- This piece stiffens the spine of a leather-bound stage book, between the front and back covers.
- It lies between two parallel fold lines in the leather, 64.1 mm apart. At each line the leather bends to about a right angle when the book shuts, at 2 mm radius.
- The cover boards on either side are 2 mm thick and 316 mm high; heads and tails must line up.
- The leather is 0.5 mm thick and is turned in over the head and tail edges.
- Loads are light: it swings through 83° at each closing and carries part of the front cover's weight, under 2 N.
- Dry indoor use; one piece a year.

The width follows from the folds. A right-angle bend of 2 mm radius takes up 2 x tan 45° = 2 mm on each side of its line, so 64.1 - 4 leaves 60 mm of flat board. A wider one would sit in the bends and stop the spine standing up.

Height is 316 mm and thickness 2 mm, to match the cover boards, so the leather runs over all three at one level and turns in at the same radius.

I cut it from greyboard. It takes bookbinder's glue on both faces and is stiff enough for less than 2 N. It is a plain rectangle, and the laser gives clean, square edges without a tool.

The model, in CadQuery:

```python
"""Spine board."""

import math
import cadquery as cq

PAGE_H = 297
SQUARE = 11  # the covers stand out at head and tail
SKIN = 0.5  # leather, cloth and paste-downs
BOARD_T = 2
WRAP = BOARD_T / 2 + SKIN  # outer radius of the leather round a board's edge
COVER_T = BOARD_T + 2 * SKIN
BACK_GROOVE = 8
FRONT_GROOVE = 5
SPINE_BOARD_W = 60
GUTTER = 10  # between the two blocks of leaves when the book lies open
GROUND_T, FLOOR_T, TABLE_T, WALL_T = 4, 6, 5, 8
GROUND_Z = COVER_T
FLOOR_Z = GROUND_Z + GROUND_T
TABLE_Z = FLOOR_Z + FLOOR_T
WALL_Z = TABLE_Z + TABLE_T
TOP_Z = WALL_Z + WALL_T
BLOCK_TOP = TOP_Z + WALL_T
WINDOW_T, MASK_T, WELL_T, PAD_LEAF_T, FLAP_T, LIP_T, TRACK_T, SOLE_T = 1.5, 0.5, 2, 0.3, 0.2, 7, 3, 3
WINDOW_Z = BLOCK_TOP + GUTTER
MASK_Z = WINDOW_Z + WINDOW_T
WELL_Z = MASK_Z + MASK_T
PAD_LEAF_Z = WELL_Z + WELL_T
FLAP_Z = PAD_LEAF_Z + PAD_LEAF_T
LIP_Z = FLAP_Z + FLAP_T
TRACK_Z = LIP_Z + LIP_T
SOLE_Z = TRACK_Z + TRACK_T
SHUT_T = SOLE_Z + SOLE_T + COVER_T
SPINE_W = math.hypot(SHUT_T - SKIN, BACK_GROOVE - FRONT_GROOVE)  # from joint to joint

board = (
    cq.Workplane("XY")
    .center(SPINE_W / 2, PAGE_H / 2)
    .rect(SPINE_BOARD_W, PAGE_H + 2 * (SQUARE - WRAP))
    .extrude(BOARD_T)
)

result = board
```
